- Leads slurry from a pump's outlet up to the hose.
- Datum: the outlet face, at the centre of its port, which is 65 mm wide there.
- The pipe stands square on this face. A 6 mm stainless flange surrounds its foot.
- 157 mm above the face its axis meets that of the next pipe, which turns off by 25°. That one is 3 inch stainless pipe, 76.1 x 3 mm.
- The pump's round casing, 58 mm in radius, has its axis parallel to the pipe's, 105 mm away.
- Inside: 3 bar, up to 50 m³/h, with sand and 20 mm stones.
- 60 a year.

Any step inside would catch stones, so this piece is cut from the same 76.1 x 3 mm pipe as the next one. Its 70 mm bore is wider than the port, so nothing meets an edge on the way up. At 50 m³/h the slurry runs at 0.0139 / 0.00386 = 3.6 m/s.

Pressure asks for little: 0.3 x 35 / 3 = 3.5 MPa round the wall. The 3 mm are there for wear and for welding. Grade 304 pipe is stocked in this size.

The foot is sawn square. The top is mitred at 12.5°, half of the 25° turn. Both pipes then show the same oval, and their walls meet all round for the weld. A bought bend would need a second joint.

Its length on the axis is 157 mm. With a radius of 38 mm it passes the casing 9 mm clear.

CAD program (FreeCAD, mm):

```python
"""Riser pipe."""

import math
import FreeCAD as App
import Part
from FreeCAD import Vector

PIPE_D = 76.1
PIPE_WALL = 3
RISER_LONG = 157
SPOUT_TURN = 25
long = RISER_LONG

pipe = Part.makeCylinder(PIPE_D / 2, long + PIPE_D)
pipe = pipe.cut(Part.makeCylinder(PIPE_D / 2 - PIPE_WALL, long + PIPE_D))

# mitre the top at half the spout's turn
waste = Part.makeBox(2 * PIPE_D, 2 * PIPE_D, 2 * PIPE_D, Vector(-PIPE_D, -PIPE_D, 0))
waste.Placement = App.Placement(Vector(0, 0, long), App.Rotation(Vector(0, 1, 0), -SPOUT_TURN / 2))
pipe = pipe.cut(waste)

result = pipe
Part.show(result)
```
